- Task: guide a vertical steel ram that presses a test ball into forgings. Two of these, 70 mm apart between middles, keep it straight.
- Ram: 79.93 mm in diameter, ground and hard-chromed. It moves 36 mm at up to 12 mm/s.
- Housing: steel, with a bore of 88 mm.
- Length available: 38 mm, from the bore's end to the edge of a cross hole for the ram's key. Grease enters the housing at the height of that hole.
- Radial load: up to 3.6 kN on the lower one, when the tested surface is tilted by 2 degrees.
- Play must stay under 0.1 mm, or the ball marks off its spot.
- Greased by hand; some dust gets past the wiper.
- 20 a year.

Slow strokes, hand greasing and a chromed ram suit a plain bronze bush. It is turned from cast phosphor bronze tube, which wastes little metal on a 4 mm wall.

The outside is 88.08 mm for the 88 mm bore, so it is held by a 0.08 mm press fit and needs no screw or collar. Pressing in squeezes the bore by about as much, so that is turned to 79.8 mm, closes to about 79.72 and is finished in place. Once both bushes are pressed in, they are bored in line to between 79.98 and 80.00 mm, which gives 0.05 to 0.07 mm of play.

A bore turned to 80.08 mm, to close to 80 by itself, would save that boring, but it holds only at nominal sizes. A housing bored to the top of H7, 88.035 mm, leaves a press fit of 0.045 mm; such a bush closes only to about 80.035 mm, and the play is about 0.105 mm before any wear, over the limit of 0.1 mm.

At 34 mm long it stops 4 mm short of the cross hole, and grease can reach its end. The pressure is 3,600 / (80 x 34) = 1.3 MPa, low for greased bronze. Lead-ins of 0.8 mm on all four edges start the bush straight in the housing and let the ram in without scraping; the boring leaves about 0.7 mm of the inner two.

CAD program (CadQuery, mm):

```python
"""Ram bush."""

import cadquery as cq

LEAD_IN = 0.8
PRESS = 0.04

RAM_D = 80
BUSH_D = 88
BUSH_L = 34
BORE_STOCK = 0.2  # the bore is turned this much under the ram's nominal size


def make_ram_bush():
    # the bore closes by about as much as the press fit when it is pressed in; then both bushes are bored in line to 79.98 to 80.00
    return (
        cq.Workplane("XY")
        .circle(BUSH_D / 2 + PRESS)
        .circle((RAM_D - BORE_STOCK) / 2)
        .extrude(BUSH_L)
        .edges("%CIRCLE")
        .chamfer(LEAD_IN)
    )


result = make_ram_bush()
```
